- Job: brace the upright plate that holds a lift reducer, inside a welded steel frame.
- Datum: centre line of the carrier, on top of the floor plate; x to the right, heights upward.
- Side walls: inner faces at x ±190.
- Floor plate: 5 mm thick, with two slots for tabs, 40.3 mm along x and 8.3 mm wide, centred on x ±110.
- Reducer plate: 12 mm thick, centred on x 22. Its rear edge meets this part square on, up to a height of 114 mm.
- Load: a rod pushes 7 kN along the carrier, 54 mm beside the reducer plate. The plate is 223 mm long between its braces, so it twists and presses 7 × 54/223 = 1.7 kN sideways on this one.
- Room: 9 mm behind the reducer plate's edge; wheel motors swing beyond.
- A 5 mm camera cable crosses at x −46, height 20.
- Indoors; 2,000 a year.

The sideways push has to reach both side walls within a 9 mm gap. A flat plate across the frame does that: S355, 8 mm thick, laser-cut and welded to floor, walls and reducer plate.

It rises to a peak 36 mm wide and 114 mm high, centred on x 22, so that it backs the reducer plate's edge over its whole height. The peak widens to 120 mm at a height of 66 mm. Even with all 1.7 kN at the tip, bending peaks at about 5 MPa, 21 mm further down, where the peak is 72 mm wide. Toward the walls the plate drops to 36 mm, where 1.7 kN over 8 × 36 mm is 6 MPa. The rod's push along the carrier loads the plate too; I estimate about 70 MPa at its welds, still to be tested.

Two 40 mm tabs locate it in the floor plate. A 20 mm hole leaves room for a grommet round the cable.

CAD program (CadQuery, mm):

```python
"""Reducer rib. Its peak backs the reducer plate's rear edge over the whole height, against the twist from the rod's push.

It is drawn flat: height runs along y from the floor plate's top, and thickness along z toward the front.
DECK, MOUNT_TOP and RIB_HOLE_AT give heights above the ground.
"""

import cadquery as cq

SIDES = (-1, 1)
DECK = 36
WALL_X = 190
TAB = (40, 4)
MOUNT_X = 28
MOUNT_T = 12
MOUNT_TOP = 174
MOUNT_CORNER = (50, 24)
RIB_T = 8
RIB_TAB_X = 110
REDUCER_RIB_END, REDUCER_RIB_KNEE, REDUCER_RIB_PEAK = 36, 66, (18, 60)  # heights; half widths of the peak and its foot
RIB_HOLE_AT, RIB_HOLE = (-46, 56), 20


def rib_plate(top):
    """It butts on both side walls."""
    tabs = (
        cq.Workplane("XY")
        .pushPoints([(s * RIB_TAB_X, 0) for s in SIDES])
        .rect(TAB[0], 2 * TAB[1])
        .extrude(RIB_T)
    )
    return (
        cq.Workplane("XY")
        .polyline([(-WALL_X, 0), (WALL_X, 0), *top])
        .close()
        .moveTo(RIB_HOLE_AT[0], RIB_HOLE_AT[1] - DECK)
        .circle(RIB_HOLE / 2)
        .extrude(RIB_T)
        .union(tabs)
    )


middle, high, (peak, foot) = MOUNT_X - MOUNT_T / 2, MOUNT_TOP - MOUNT_CORNER[1] - DECK, REDUCER_RIB_PEAK

result = rib_plate([
    (WALL_X, REDUCER_RIB_END),
    (middle + foot, REDUCER_RIB_KNEE),
    (middle + peak, high),
    (middle - peak, high),
    (middle - foot, REDUCER_RIB_KNEE),
    (-WALL_X, REDUCER_RIB_END),
])
```
